This wall panel wraps the front right corner of a generator's canopy, where hot air leaves through the roof. Heights count from the skid's top, lengths from the corner. Bolt lines lie 24 mm behind the outer faces.

**Side:** it ends at 1,137 mm, beside a door opening from 103 to 1,247 high. M8 joints at 52, 1,300 and 1,410. The door (737 mm wide, 20 kg) hangs here on hinges at 216 and 1,134; its seal needs a face 20 mm wide, 42 mm in.

**End:** it ends at 222 mm, beside a cover opening from 152 to 1,395. M8 joints at 76 and 1,470. Three M6 cover bolts, 252 mm from the corner and 42 in, at 200.5, 773.5 and 1,346.5.

**Skid:** M8 threads at 110, 560 and 1,020 along the side, 130 along the end.

**Roof:** M6 screws at height 1,467, at 55, 395, 735 and 1,075; ridge underside at 1,548.

**Earth:** an M6 bonding screw goes through the side wall at 722, 216 high.

Foam 25 mm thick goes behind. Rain outside, weight tight, 300 yearly.

One sheet goes round the corner, so rain and noise find no joint there. It is laser cut and folded from DC01 and powder coated; at 300 a year press tools wouldn't pay.

I choose 2 mm. The two faces, 1.36 × 1.48 m, weigh 32 kg, and 3 mm would add another 16. Except at the top of the end leg, the edges are folded back 40 mm, which stiffens the thin sheet, carries the bolt line at 24 mm and leaves room for the foam.

Beside the door a lip 20 mm wide lies 42 mm in, for the seal. Beside the cover a similar lip is 46 mm wide, because it also takes the three M6 nuts. Both run only along their openings.

The side wall stops at 1,482 mm, under the roof's skirt. The end leg goes on to 1,548 and closes the space under the roof's slope.

The door pulls on its upper hinge with 20 × 9.81 × 0.37 / 0.918 = 79 N, so two rivets a hinge go straight through the sheet. There are no air holes, as the air leaves upward.

The part in build123d (millimetres):

```python
"""Front discharge panel."""

import math
from itertools import pairwise
from build123d import *

def both(half, middle=0):
    return middle - half, middle + half


def row(count, pitch, middle=0):
    return [middle + (k - (count - 1) / 2) * pitch for k in range(count)]


def grid(us, vs):
    return [(u, v) for u in us for v in vs]


LENGTH, WIDTH, HEIGHT = 3600, 1300, 1970  # without the bumper straps
SIDE = WIDTH / 2
DECK = 420  # top of the skid
SHEET = 2  # canopy and cabinet sheet, bent to an inside radius of one thickness
BEND = 2 * SHEET  # outside radius of such a bend
THROUGH = both(SHEET + 1)  # a cut through one sheet
CLEAR = {4: 4.5, 5: 5.5, 6: 6.6, 8: 9, 10: 11, 12: 13.5, 16: 17.5}
CLINCH = {4: (5.4, 7.9, 2), 6: (8.7, 11, 4), 8: (10.5, 12.7, 5.5), 10: (14, 17.4, 7.5)}  # hole, body, height
RIVET_HOLE = {3: 3.1, 5: 5.1}
SEAMS = (0, 343, 978, 1562, 1720, 2463, LENGTH)
CORNER_W, SHORT_BAY, MIDDLE_W, POST_W, LONG_BAY, FAR_W = (b - a for a, b in pairwise(SEAMS))
WALL_TOP = 1902
ROOF_KNEE = 1906
ROOF_CHAMFER = HEIGHT - ROOF_KNEE
WALL_H = WALL_TOP - DECK
FLANGE, LIP, BOLT_IN = 40, 20, 24  # depth of the panels, width of a door's rebate, bolt line behind the face
LIP_BACK = FLANGE + BEND
DOOR_GAP = 3
LONG_OPENING = (523, 1667)
END_OPENING, END_HALF, END_LIP = (572, 1815), 428, 46
CORNER_LEG = SIDE - END_HALF
PLUG_Y = 398
PLUG_PITCH = 573
LONG_SEAM_ZS = (472, 1720, 1830)
END_SEAM_ZS = (496, 1890)
FAR_FEET = (110, 560, 1020)
LEG_FOOT = 130
SKIRT_Z = 1887
FAR_SCREWS = row(4, 340, 565)
FAR_STUD = (LENGTH - 2878, 636)
MESH, MESH_PITCH, MESH_R = 25, 30, 3
CORNER_GRILLE, CORNER_GRILLE_X, CORNER_GRILLE_ZS = (8, 7), 175, row(3, 427, 1051)
HINGE_IN = 110
LEAF_RIVETS = grid([-17], both(27))
WAY = {"x": (1, 0, 0), "y": (0, 1, 0), "z": (0, 0, 1), "-x": (-1, 0, 0), "-y": (0, -1, 0), "-z": (0, 0, -1)}


def outline(*corners):
    """A face through corners (u, v), rounded where a corner is (u, v, radius)."""
    turn = sum(a[0] * b[1] - a[1] * b[0] for a, b in pairwise([*corners, corners[0]]))
    with BuildSketch() as face:
        Polygon(*[c[:2] for c in corners[::1 if turn > 0 else -1]], align=None)
        for u, v, radius in (c for c in corners if len(c) == 3):
            fillet(face.vertices().sort_by_distance((u, v, 0))[0], radius)
    return face.sketch


def folded(*corners, t=SHEET, r=None):
    """Bent sheet seen on edge: one face runs through the corners and the metal lies to its left. r, or a corner's third number, is the inside radius."""
    points = [Vector(*c[:2]) for c in corners]
    lefts = [(b - a).normalized().rotate(Axis.Z, 90) for a, b in pairwise(points)]
    face, back = [], []
    for corner, point, before, after in zip(corners, points, [lefts[0], *lefts], [*lefts, lefts[-1]]):
        inner = point + (before + after) * (t / (1 + before.dot(after)))
        radius, turn = corner[2] if len(corner) == 3 else r or t, before.cross(after).Z
        radii = [(), ()] if abs(turn) < 1e-6 else [(radius + t,), (radius,)][::1 if turn > 0 else -1]
        face.append((point.X, point.Y, *radii[0]))
        back.append((inner.X, inner.Y, *radii[1]))
    return outline(*face, *reversed(back))


def circles(d, *centres, bore=0):
    with BuildSketch() as face:
        with Locations(*(centres or [(0, 0)])):
            Circle(d / 2)
            if bore:
                Circle(bore / 2, mode=Mode.SUBTRACT)
    return face.sketch


def rectangles(wide, high, *centres, r=0):
    with BuildSketch() as face:
        with Locations(*(centres or [(0, 0)])):
            if r:
                RectangleRounded(wide, high, r)
            else:
                Rectangle(wide, high)
    return face.sketch


def prism(axis, span, sketch, mode=Mode.ADD):
    """Extrudes a sketch along an axis, between two coordinates."""
    start, end = sorted(span)
    plane = {"x": Plane.YZ.offset(start), "y": Plane.XZ.offset(-start), "z": Plane.XY.offset(start)}[axis]
    extrude(plane * sketch, amount=end - start, dir=WAY[axis], mode=mode)


def cut(axis, span, sketch):
    prism(axis, span, sketch, Mode.SUBTRACT)


def above(*heights):
    return [z - DECK for z in heights]


def grille(size, *centres):
    columns, rows = size
    return rectangles(MESH, MESH, *[at for u, v in centres for at in grid(row(columns, MESH_PITCH, u), row(rows, MESH_PITCH, v))], r=MESH_R)


def seam_holes(span, zs, d=CLEAR[8]):
    cut("x", span, circles(d, *grid([BOLT_IN], above(*zs))))


def foot_holes(*centres):
    cut("z", (0, SHEET), circles(CLEAR[8], *centres))


def skirt_holes(xs):
    cut("y", (0, SHEET), circles(CLINCH[6][0], *grid(xs, above(SKIRT_Z))))


def gable():
    """Knee and shoulder of the roof's underside, as (distance in from the wall, height)."""
    inset = SHEET * math.tan(math.radians(22.5))
    return (0, ROOF_KNEE - inset), (ROOF_CHAMFER - SHEET + inset, HEIGHT - SHEET)


def hinge_heights(opening):
    return both((opening[1] - opening[0]) / 2 - DOOR_GAP - HINGE_IN)


wide = FAR_W
opening = LONG_OPENING
seam_zs = LONG_SEAM_ZS
feet = FAR_FEET
screws = FAR_SCREWS
stud = FAR_STUD
grilles = False
mirrored = True

(door_low, door_high), (cover_low, cover_high) = above(*opening), above(*END_OPENING)
(_, knee), (shoulder, ridge) = gable()
knee, ridge = above(knee, ridge)
with BuildPart() as part:
    prism("z", (BEND, WALL_H - BEND), folded((FLANGE, CORNER_LEG), (0, CORNER_LEG), (0, 0), (wide, 0), (wide, FLANGE)))
    prism("x", (FLANGE + BEND, wide - BEND), folded((FLANGE, WALL_H), (0, WALL_H), (0, 0), (FLANGE, 0)))
    prism("y", (BEND + SHEET, CORNER_LEG - BEND), folded((0, FLANGE), (0, 0), (FLANGE, 0)))
    prism("z", (WALL_H - BEND, ridge), folded((FLANGE, CORNER_LEG), (0, CORNER_LEG), (0, CORNER_LEG / 2)))
    prism("x", (0, SHEET), outline((BEND, WALL_H - BEND), (BEND, knee + BEND - 0.5), (shoulder + 0.5, ridge), (CORNER_LEG / 2, ridge), (CORNER_LEG / 2, WALL_H - BEND)))
    prism("z", (door_low + BEND, door_high - 1), folded((wide, BOLT_IN), (wide, LIP_BACK - SHEET), (wide + LIP, LIP_BACK - SHEET)))
    prism("z", (cover_low + 1, cover_high - 1), folded((LIP_BACK - SHEET, CORNER_LEG + END_LIP), (LIP_BACK - SHEET, CORNER_LEG), (BOLT_IN, CORNER_LEG)))
    seam_holes((wide - SHEET, wide), seam_zs)
    cut("y", (CORNER_LEG - SHEET, CORNER_LEG), circles(CLEAR[8], *grid([BOLT_IN], above(*END_SEAM_ZS))))
    cut("x", (FLANGE, LIP_BACK), circles(CLINCH[6][0], *grid([SIDE - PLUG_Y], row(3, PLUG_PITCH, (cover_low + cover_high) / 2))))
    foot_holes((BOLT_IN, LEG_FOOT), *grid(feet, [BOLT_IN]))
    skirt_holes(screws)
    cut("y", THROUGH, circles(CLEAR[6], (stud[0], stud[1] - DECK)))
    cut("y", THROUGH, circles(RIVET_HOLE[5], *[(wide + DOOR_GAP / 2 + u, (door_low + door_high) / 2 + z + v) for z in hinge_heights(opening) for u, v in LEAF_RIVETS]))
    if grilles:
        cut("y", THROUGH, grille(CORNER_GRILLE, *grid([CORNER_GRILLE_X], above(*CORNER_GRILLE_ZS))))
    if mirrored:
        mirror(about=Plane.YZ, mode=Mode.REPLACE)

result = part.part
```
